- Plate behind an elbow motor that carries a bearing, two encoder readers, a brake solenoid and a tie post, and takes heat from the circuit board.
- Datum: joint axis; angles from +x; mm. 1,500 a year.
- Posts: M3, R48, at 45°, 135°, 225°, 315°, below and above.
- Housing dowels: 4 mm, R48, at 160° and 340°.
- Bearing: Ø26, its Ø28 flange against the underside.
- Solenoid holder: spigot Ø7.04, R28.5, 112°. Heat stud: spigot Ø7.04 at (-31, 7).
- Readers, one on each face: 2.5 mm pins at (±5.5, -22.1), M2 screws at (±5.5, -25.8).
- Tie post: M3 screw, R48, 13°.
- Wires rise at R48, 6°; motor leads, 8 mm wide, at R39.8, 243°; reader leads at R40, 270°.
- Room: Ø107.
- Readers must return to the same place after service.

Everything here must sit true to the joint's axis, yet the piece itself is flat. So I laser cut it from 3.04 mm 6061-T6, which also conducts the board's heat, and then bore and ream the holes that need fits.

A Ø84 disc carries bearing, readers, solenoid and stud. Arms 9 mm wide run out to the posts and dowels, and one of 7 mm to the tie post. Between them the wires rise freely. The arms end at R52.5, inside the Ø107 room. Open notches 10 and 11 mm wide let the motor and reader leads pass, so the plate lifts off without threading them through.

The bearing's seat is Ø26.02 and the dowel holes Ø4.02, close enough to bring the readers back to their place. The readers' pins are pressed into Ø2.48, and both readers share them, which keeps the two aligned.

CAD program (OpenSCAD, mm):

```openscad
// Medium rear plate.

$fn = 96;

CLEAR_2 = 2.4;
CLEAR_3 = 3.4;
BEARING_D = 26;  // 6803
EDGE = 0.3;
DOWEL_GRIP = 0.02;
LOCATE = 0.02;
PLATE_T = 3.04;
PLATE_DOWEL = 4;
HOLDER_SPIGOT = 7;
READER_ANGLE = 270;
READER_HOLES = [[6, -5.5], [6, 5.5]];
READER_PINS = [[2.3, -5.5], [2.3, 5.5]];
READER_PIN = [2.5, 8];
SENSOR_WAY = 11;
TIE_D = 7;
HEAT_SPIGOT = 7;

brake_r = 28.5;
magnet_d = 39;
way_r = 40;
posts = [45, 135, 225, 315];
post_r = 48;
stator_d = 94;
stator_bore = 70;
stator_rim = 2.4;
tie_at = 13;
dowels = [160, 340];
plate_r = 42;
brake_at = 112;
lead_at = 243;
lead_way = 8;
sink = [-31, 7];

lead_r = (stator_d / 2 - stator_rim + stator_bore / 2) / 2;
reader_r = magnet_d / 2 + 0.3;
seat = (BEARING_D + LOCATE) / 2;
eps = 0.01;

function polar(r, angle) = [r * cos(angle), r * sin(angle)];

// A slot along x, from the origin to the centre of its far end.
module slot(length, width) {
    hull()
        for (x = [0, length])
            translate([x, 0]) circle(d = width);
}

module spokes(angles, width) {
    for (angle = angles)
        rotate(angle) slot(post_r, width);
}

module reader_holes(holes, d) {
    rotate(READER_ANGLE)
        for (p = holes)
            translate([reader_r + p[0], p[1]]) circle(d = d);
}

module rear_plate_outline() {
    difference() {
        union() {
            circle(plate_r, $fn = 192);
            spokes(concat(posts, dowels), 9);
            spokes([tie_at], TIE_D);
        }
        for (angle = posts)
            translate(polar(post_r, angle)) circle(d = CLEAR_3);
        for (way = [[lead_at, lead_r, lead_way + 2], [READER_ANGLE, way_r - 3, SENSOR_WAY]])
            rotate(way[0]) translate([way[1], 0]) slot(12, way[2]);
    }
}

module plate_holes() {
    circle(seat);
    translate(polar(brake_r, brake_at)) circle(d = HOLDER_SPIGOT);
    translate(sink) circle(d = HEAT_SPIGOT);
    for (angle = dowels)
        translate(polar(post_r, angle)) circle(d = PLATE_DOWEL + LOCATE);
    reader_holes(READER_PINS, READER_PIN[0] - DOWEL_GRIP);
    // The tie post's place, beside the gap between two arms where the wires from the port rise past the plate with their plugs.
    translate(polar(post_r, tie_at)) circle(1.5);
    reader_holes(READER_HOLES, CLEAR_2);
}

difference() {
    linear_extrude(PLATE_T)
        difference() {
            rear_plate_outline();
            plate_holes();
        }
    // chamfer at the mouth of the bearing seat
    translate([0, 0, -eps])
        cylinder(h = EDGE + 2 * eps, r1 = seat + EDGE + eps, r2 = seat - eps);
}
```
